Job: the sliding part of a vertical axis, which carries the torch's plate. From its middle, u is up, v across, and w forward from the rail seat.

It rides on two guide blocks, 32 mm wide, at u ±38, v -19.5, faces at w 16, with M3 on a 25 mm square. The tool plate sits at w 54 on M4 at u -44, -10, 24 and 58, v ±46. Housing walls fill v 44 to 48 on both sides up to w 45, and a cover fills v ±39.5 from w 45 to 47.

The saddle passes over the belt's gear, which stands up to w 19 between v 5 and 28. The belt clamp meets the saddle at w 19.5, with M3 at u ±7, v 12.3. A balance spring's post takes an M3 at u -62, v 36.5. Stops leave 140 mm of length. Up to 3.6 kg hangs here, centred at w 85, accelerated at 3 m/s². Volume: 300 a year.

The plate has to sit outside a closed housing, so the saddle needs a web on the blocks and two legs that come out past the cover. That section is constant over its length, and I extrude it in 6063-T6 with stock on the working faces. Block seats, clamp face and plate pads are then milled, since an extruded face isn't true enough for a guide.

The legs are 3 mm thick in a 4.5 mm slot, with 0.75 mm on each side. Outside, they turn into feet 8 mm deep, which hold the eight M4 threads and clear the housing by 1 mm.

The web is 6 mm over the blocks. Above the belt it thins to 2.5 mm, so that it passes 0.5 mm over the pulley gear. A shoulder at v -35.5 lines up both blocks. Hanging load and acceleration come to 3.6 x 12.8 = 46 N. At 85 mm out that makes 3.9 N m, or about 51 N on each of the two blocks, which is small. The length is 138 mm, 1 mm short of the stop at each end.

The model, in FreeCAD:

```python
"""Z saddle, drawn lying on its back: X is u, Y is v and Z is w, so UP here is the brief's forward."""

import FreeCAD as App
import Part
from FreeCAD import Vector

UP = Vector(0, 0, 1)
CLEAR = {2: 2.4, 3: 3.4, 4: 4.5, 5: 5.5, 6: 6.6}
COUNTERBORE = {3: 6, 4: 8, 5: 9.5}


def pm(size):
    return (-size, size)


def spots(x, y, z):
    """Places on a face that looks toward UP; x and y are each a number or a row of numbers."""
    xs, ys = (v if isinstance(v, (tuple, list, range)) else (v,) for v in (x, y))
    return [Vector(a, b, z) for a in xs for b in ys]


def both_halves(half):
    return half + [(-y, z) for y, z in reversed(half)]


Z_DRIVE_V = 16.5
MGN15_BLOCK_W, MGN15_TOP, MGN15_SCREWS = 32, 16, 25
Z_RAIL_V = (-19.5,)
Z_BLOCK_U = pm(38)
CLAMP_TOP = 19.5
CLAMP_SCREWS = (7, -4.2)
WEB_TOP = 22
Z_SADDLE_L, Z_PAD, Z_SEAT_V, Z_SHOULDER_W, Z_TUNNEL_V = 138, 54, Z_RAIL_V[0] - MGN15_BLOCK_W / 2, 13.5, (-3, 29)
SPRING_V = 36.5
SPRING_LOW_U = -62
TOOL_SCREW_U = range(-44, 59, 34)
TOOL_SCREW_V = 46


def prism(points, span):
    """An outline drawn out along X (points are y, z)."""
    corners = [Vector(min(span), y, z) for y, z in points]
    face = Part.Face(Part.makePolygon(corners + corners[:1]))
    return face.extrude(Vector(abs(span[1] - span[0]), 0, 0))


def about(middle, size):
    return (middle - size / 2, middle + size / 2)


def drill(shape, places, d, depth):
    return shape.cut([Part.makeCylinder(d / 2, depth, at - UP * depth, UP) for at in places])


def counterbore(shape, places, size, depth, sink):
    shape = drill(shape, places, CLEAR[size], depth)
    return drill(shape, places, COUNTERBORE[size], sink)


def countersink(shape, places, size, depth):
    shape = drill(shape, places, CLEAR[size], depth)
    sink = 0.62 * size
    return shape.cut([Part.makeCone(size / 2, 1.12 * size, sink, at - UP * sink, UP) for at in places])


def block_screws(screws, blocks, rails):
    return [at for u in blocks for v in rails for at in spots(about(u, screws), about(v, screws), WEB_TOP)]


def clamp_screws(drive_v):
    return spots(pm(CLAMP_SCREWS[0]), drive_v + CLAMP_SCREWS[1], WEB_TOP)


def z_saddle_section(stock=0.0):
    """The extrusion carries stock on the seats of blocks, clamp and tool plate."""
    (left, right), shoulder, seat = Z_TUNNEL_V, Z_SEAT_V + stock, MGN15_TOP - stock
    return [(-43.25, Z_SHOULDER_W), (shoulder, Z_SHOULDER_W), (shoulder, seat), (left, seat), (left, CLAMP_TOP - stock),
            (right, CLAMP_TOP - stock), (right, seat), (43.25, seat),
            *both_halves([(43.25, 46), (51, 46), (51, Z_PAD + stock), (40.25, Z_PAD + stock), (40.25, WEB_TOP)])]


part = prism(z_saddle_section(), pm(Z_SADDLE_L / 2))
part = counterbore(part, block_screws(MGN15_SCREWS, Z_BLOCK_U, Z_RAIL_V), 3, WEB_TOP - MGN15_TOP, 3)
part = countersink(part, clamp_screws(Z_DRIVE_V), 3, WEB_TOP - CLAMP_TOP)
part = drill(part, spots(SPRING_LOW_U, SPRING_V, WEB_TOP), 3, WEB_TOP - MGN15_TOP)
part = drill(part, spots(TOOL_SCREW_U, pm(TOOL_SCREW_V), Z_PAD), 4, 8)

result = part
Part.show(result)
```
